Two live contacts at 208 V stand out of a heated pedestal's earthed foot, and they need an insulating guard that comes off for service. With the foot's axis as origin and its face as z = 0, counted outward, the contacts are at (3, ±12) mm: barrels 10 mm across from z = 1 to 17, then 6 mm pins to z = 36 that enter a socket, all moving up to 1 mm lengthwise. The guard sits in a round recess 52 mm across and 10 mm deep, with M3 threads in its floor at (7.5, 0) and (−1.5, 0), between 12 mm tubes at (−14, ±10) and an earth pin at (19, 0) whose corners reach 5.8 mm. It may reach 70 °C, and the yearly need is 200.

PEEK insulates well, stays stiff at 70 °C and machines cleanly. At 200 a year I mill it from block, from both sides.

The foot of the plug is a slot shape 17 mm wide with its end centres 24 mm apart. It fills the recess's 10 mm depth and passes between the tubes and the earth pin with over 1.5 mm to spare. Two 3.4 mm holes take the M3 screws.

A shroud 15 mm across and 20 mm long surrounds each contact. Its 10.5 mm bore clears the barrel and ends in a 2 mm floor, 18 mm from the foot face. The barrel stops at 17 mm, so it has its 1 mm of movement. The floor's 6.5 mm hole lets the pin through but holds back the barrel if its clamp loosens. The pins stand 16 mm beyond the shrouds for the socket. Plastic now lies between each barrel and the earthed screw heads, about 5 mm away.

The model, in build123d:

```python
"""Plug. Its origin is the brief's (3, 0, 0), midway between the contacts; z points into the recess, against the brief's."""

from build123d import *

DOWN = (Align.CENTER, Align.CENTER, Align.MAX)
TAIL_Y = 12
RECESS_DEPTH = 10
PLAY = 0.5
PIN_D = 6
BARREL_D = 10
PLUG_W, SHROUD_D, SHROUD_L, SHROUD_FLOOR = 17, 15, 20, 2
SCREW_X = 4.5
SCREW_HOLE = 3.4

with BuildPart() as plug:
    with BuildSketch():
        SlotCenterToCenter(2 * TAIL_Y, PLUG_W, rotation=90)
    extrude(amount=RECESS_DEPTH)
    with GridLocations(0, 2 * TAIL_Y, 1, 2):
        Cylinder(SHROUD_D / 2, SHROUD_L, align=DOWN)
        with Locations((0, 0, RECESS_DEPTH)):
            CounterBoreHole((PIN_D + PLAY) / 2, (BARREL_D + PLAY) / 2, RECESS_DEPTH + SHROUD_L - SHROUD_FLOOR)
    with GridLocations(2 * SCREW_X, 0, 2, 1):
        Hole(SCREW_HOLE / 2)

result = plug.part
```
